Inside a reception robot's head, one part has to carry the front shell, the back shell and the face, and turn with the neck. Take the centre of the neck flange's top as datum, x forward. The flange is 58 mm across, with four M4 threads on a 44 mm circle at 45 degrees to x, and a 17 mm bore with a lead in it. The front shell has four M4 inserts whose ends lie in the plane x 68, at y ±75 and heights of 22 and 118 mm. Two 10 mm posts, tapped M4, come forward from the back shell at y ±72 and height 70. The lead runs up the axis, then forward at height 46 to the face. Allow for a 50 N push on the head at height 70. There is 120 mm of room to each side. One per robot, 1,000 a year.

All the shells' fixings can share one upright plane, so a sheet with a single bend is enough: 4 mm S235, cut by laser and zinc plated.

The foot is 70 mm wide and covers the flange, with an 18 mm hole over the neck's bore. It runs forward and turns up at x 68. There it widens into a frame 168 mm wide and 112 high, with its front face in the inserts' plane. The front shell screws to that face, and the two posts butt against the back of the same plate, so both shells are set from one piece of metal.

The frame's opening is 70 mm high and 120 wide, and lets the lead through to the face. A 50 N push at 70 mm gives 3.5 N m on the foot. At 70 x 4² / 6 = 187 mm³ that is 19 MPa.

The part in CadQuery (millimetres):

```python
"""Head bracket. Both halves of the head are set from its one upright plate: the front directly, the back over two posts.
The origin is on the robot's floor, between its drive wheels; the centre of the neck flange's top is at (-48, 0, 1362)."""

import math
import cadquery as cq

SIDES = (1, -1)  # left, right
CLEAR = {3: 3.4, 4: 4.5, 6: 6.6, 8: 9}  # clearance holes; a hole at a screw's own size is tapped


def both_sides(*points):
    return [(x, side * y) for x, y in points for side in SIDES]


def grid(x, y, dx, dy):
    return [(x + i * dx / 2, y + j * dy / 2) for i in SIDES for j in SIDES]


def ring(radius, *angles):
    return [(radius * math.cos(math.radians(a)), radius * math.sin(math.radians(a))) for a in angles]


NECK_X = -48
HEAD_X, HEAD_Z = -32, 1432  # the middle of the seam between its halves
FACE_SCREWS, FACE_SEAT = grid(0, 0, 96, 150), 52  # on FACE
FACE = cq.Plane(origin=(HEAD_X + FACE_SEAT, 0, HEAD_Z), xDir=(0, 0, 1), normal=(1, 0, 0))  # X up, Z forward
NAPE_SCREWS = both_sides((0, 72))
FRAME_T = 4
SPINDLE_TO = 1362
SPINDLE_BORE = 17
SPINDLE_FLANGE = (58, 6)
SPINDLE_SCREWS = ring(22, 45, 135, 225, 315)

back, front = NECK_X - SPINDLE_FLANGE[0] / 2, HEAD_X + FACE_SEAT
foot = SPINDLE_TO + FRAME_T  # the top of the foot
angle = (
    cq.Workplane("XZ")
    .polyline([
        (back, SPINDLE_TO),
        (front, SPINDLE_TO),
        (front, HEAD_Z),
        (front - FRAME_T, HEAD_Z),
        (front - FRAME_T, foot),
        (back, foot),
    ])
    .close()
    .extrude(35, both=True)
    .edges(cq.selectors.NearestToPointSelector((front - FRAME_T, 0, foot)))
    .fillet(FRAME_T)
    .edges(cq.selectors.NearestToPointSelector((front, 0, SPINDLE_TO)))
    .fillet(2 * FRAME_T)
)

up, wide = FACE_SCREWS[0]
plate = cq.Workplane(FACE).rect(2 * up + 16, 2 * wide + 18).extrude(-FRAME_T).edges("|X").fillet(7)
window = cq.Workplane(FACE).rect(70, 120).extrude(-FRAME_T).edges("|X").fillet(10)

neck = cq.Workplane("XY", origin=(NECK_X, 0, foot))
bracket = (
    angle.union(plate)
    .cut(window)
    .copyWorkplane(cq.Workplane(FACE))
    .pushPoints(FACE_SCREWS + NAPE_SCREWS)
    .hole(CLEAR[4], FRAME_T)
    .copyWorkplane(neck)
    .pushPoints(SPINDLE_SCREWS)
    .hole(CLEAR[4], FRAME_T)
    .copyWorkplane(neck)
    .pushPoints([(0, 0)])
    .hole(SPINDLE_BORE + 1, FRAME_T)
)

result = bracket
```
